Inside a single-tube damper, oil below and nitrogen above must be kept apart by a part that floats in the honed 32 mm bore. It seals with one O-ring, 28 mm inside and 2.5 mm in section.

Measured from the tube's mouth, its oil side rests at 128 mm. The damper rod can come up to 117 mm in the worst bump, when the oil has already lifted this part by about 7 mm. The tube's end cap begins at 173.5 mm. The gas stands at 20 to about 30 bar and should have as much volume as possible. Both sides are at nearly the same pressure, so the load is small, but the part must follow every stroke without jamming. Production is 60,000 a year.

Low mass and free sliding matter more than strength here, so the piston is turned from 6061 aluminium bar.

Its diameter of 31.8 mm leaves 0.1 mm a side. Over a length of 14 mm that lets it tilt by less than 1 degree. The O-ring sits at mid-height in a groove 3.3 mm wide with a 28 mm root. The gap to the bore is 2.0 mm, which squeezes the 2.5 mm cord by 20%.

The gas side is bored out to 22 mm over a depth of 9 mm. That gives the gas another 3.4 ml and takes out weight, while 3 mm of wall stays behind the groove and 5 mm of floor towards the oil. Both rims have 0.4 mm chamfers, so they enter the tube without scraping the bore.

The part in CadQuery (millimetres):

```python
"""Free piston, gas side up. Its oil side is on z = 0, which rests 128 mm from the tube's mouth."""

import cadquery as cq

ORING_BORE = 28
GROOVE_W = 3.3
FLOAT_D = 31.8
FLOAT_H = 14
FLOAT_POCKET = 22
FLOAT_DEPTH = 9
EDGE = 0.4  # broken edges


def groove(root, d, z0, z1):
    """A groove from diameter d down to its root."""
    return cq.Workplane("XY", origin=(0, 0, z0)).circle(d / 2).circle(root / 2).extrude(z1 - z0)


piston = (
    cq.Workplane("XY")
    .circle(FLOAT_D / 2)
    .extrude(FLOAT_H)
    .faces("<Z or >Z")
    .edges()
    .chamfer(EDGE)
    .cut(groove(ORING_BORE, FLOAT_D, (FLOAT_H - GROOVE_W) / 2, (FLOAT_H + GROOVE_W) / 2))
    .faces(">Z")
    .workplane()
    .hole(FLOAT_POCKET, FLOAT_DEPTH)
)

result = piston
```
